- End cover of a radiator, 100 a year. It hides the coil's header and carries half the coil, about 37 kg when full.
- Heights are from the casing's underside, depths from the cover's outer face.
- Casing rails: 131 mm wide, outer faces 886 apart. Their ends, which lack the front flange and are 126 mm wide, enter the cover by 26 mm and are screwed to its rear side at heights 15 and 874, depth 77.
- Header and tube ends: 80 mm wide, 840 high, at depths 16 to 75. Fins start there.
- Two pipe nipples, on the centreline at heights 82 and 820, pass the outer face. Each has a 67 mm spigot, a 74 mm shoulder inside and a clamping ring outside. Welding shifts their distance by up to 1.5 mm.
- Cocks, 15 mm hexagon, at depth 36: front at height 746, rear at 47. They are screwed in from outside.
- A valve bracket is screwed to the rear at height 740, depth 75; a foot is welded underneath.
- Indoors.

The cover is a five-sided box of DC01 sheet, 1.52 mm, laser-cut, folded, welded at the corners and powder-coated. Outside it is 889 × 134 mm, inside 886 × 131. The rails' ends have 5 mm to spare in width. In height they have no play, but each rail is loose until it is screwed, and can give way by 0.3 mm in its 6.6 mm holes; two coats of powder, 0.08 mm each, take 0.16 of that. The 0.14 mm left is too little for folding, which can be out by 0.5, so some covers won't go on over the rails as drawn. Both end sides must be folded 0.5 mm further out, for 887 mm inside, and the foot made 0.5 mm lower to keep the nipples' height; that leaves 0.64 mm at each rail. A depth of 90 mm hides the header and the bare tube ends and overlaps the first fins by 15.

The coil hangs on its spigots. The lower hole is round, 67.4 mm, and takes the weight: 363 N / (67 × 1.52) = 4 MPa of bearing pressure. The upper one is a slot, 70 mm high and 67.4 wide, which takes up the 1.5 mm of welding error while still guiding the coil sideways. The shoulder overlaps both.

Holes of 20 mm let the cocks' hexagons, 17.3 mm over the corners, pass from outside. Two 6.6 mm holes in the rear side take the rail screws, and one of 8.7 a clinch nut for the bracket, since the cover's inside can't be reached later.

CAD program (OpenSCAD, mm):

```openscad
/*
Near cover, lying on its outer face: x points up from mid-height, y to the front, and z is the depth.

Constants that end in _Z are heights above the floor; the casing's underside is at 178.
*/

$fn = 96;
eps = 0.01;

THIN = 1.52;
CORNER_GAP = 0.2;
M6_CLEAR = 6.6;
M6_CLINCH = 8.7;
LOW_Z = 260;
BRACKET_Z = 918;
RAD_D = 134;
RAD_Z = [178, 1067];
COVER_D = 90;
RAD_PORT_Z = 998;
RAD_H = RAD_Z[1] - RAD_Z[0];
RAD_MID_Z = (RAD_Z[0] + RAD_Z[1]) / 2;
SPIGOT_D = 67;
SPIGOT_PLAY = 0.4;
BLEED_Z = 924;
DRAIN_Z = 225;
COCK_BOSS_L = 14;
RAIL_LAP = 26;
RAIL_SCREW_IN = 15;
TANK_W = 80;
TANK_D = 40;
TANK_T = 5;
TANK_IN = 16;

RAD_PORTS = [LOW_Z - RAD_MID_Z, RAD_PORT_Z - RAD_MID_Z];
RAIL_SCREW_X = RAD_H / 2 - RAIL_SCREW_IN;
COVER_SCREWS = [for (x = [-RAIL_SCREW_X, RAIL_SCREW_X]) [x, COVER_D - RAIL_LAP / 2]];
COCK_Y = TANK_W / 2 - TANK_T + COCK_BOSS_L + 17;
COCK_H = TANK_IN + TANK_D / 2;

// Points of a quarter arc that starts at angle a and turns towards dir.
function quarter(c, r, a, dir = 1) =
    let (n = ceil($fn / 4))
    [for (i = [0 : n]) c + r * [cos(a + dir * 90 * i / n), sin(a + dir * 90 * i / n)]];

// A folded channel on z = 0, running along y.
module channel(width, height, length, t) {
    x = width / 2;
    left = [-x + 2 * t, 2 * t];
    right = [x - 2 * t, 2 * t];
    rotate([90, 0, 0])
        linear_extrude(length, center = true)
            polygon(concat(
                [[-x, height]],
                quarter(left, 2 * t, 180),
                quarter(right, 2 * t, 270),
                [[x, height], [x - t, height]],
                quarter(right, t, 360, -1),
                quarter(left, t, 270, -1),
                [[-x + t, height]]
            ));
}

// The two upright flanges of a channel, above its bends.
module flanges(width, height, length, t) {
    rotate([90, 0, 0])
        linear_extrude(length, center = true)
            for (x = [-width / 2, width / 2 - t])
                translate([x, 2 * t])
                    square([t, height - 2 * t]);
}

// A sheet with four flanges; those along its length lap the others at the corners.
module pan(length, width, height, t) {
    rotate([0, 0, 90]) {
        channel(width, height, length - 4 * t, t);
        flanges(width, height, length, t);
    }
    channel(length, height, width - 4 * t, t);
    flanges(length, height, width - 2 * (t + CORNER_GAP), t);
}

// Cutters across the long flange at y, at points [x, z].
module holes(points, d, y, reach = 14) {
    for (p = points)
        translate([p[0], y, p[1]])
            rotate([90, 0, 0])
                cylinder(d = d, h = 2 * reach, center = true);
}

module ports() {
    d = SPIGOT_D + SPIGOT_PLAY;
    slot = SPIGOT_D + 3;
    translate([0, 0, -eps])
        linear_extrude(THIN + 2 * eps) {
            translate([RAD_PORTS[0], 0])
                circle(d = d);
            hull()
                for (side = [-1, 1])
                    translate([RAD_PORTS[1] + side * (slot - d) / 2, 0])
                        circle(d = d);
        }
}

difference() {
    pan(RAD_H, RAD_D, COVER_D, THIN);
    ports();
    holes(COVER_SCREWS, M6_CLEAR, -RAD_D / 2);
    holes([[BLEED_Z - RAD_MID_Z, COCK_H]], 20, COCK_Y);
    holes([[DRAIN_Z - RAD_MID_Z, COCK_H]], 20, -COCK_Y);
    holes([[BRACKET_Z - RAD_MID_Z, COVER_D - 15]], M6_CLINCH, -RAD_D / 2 - THIN);
}
```
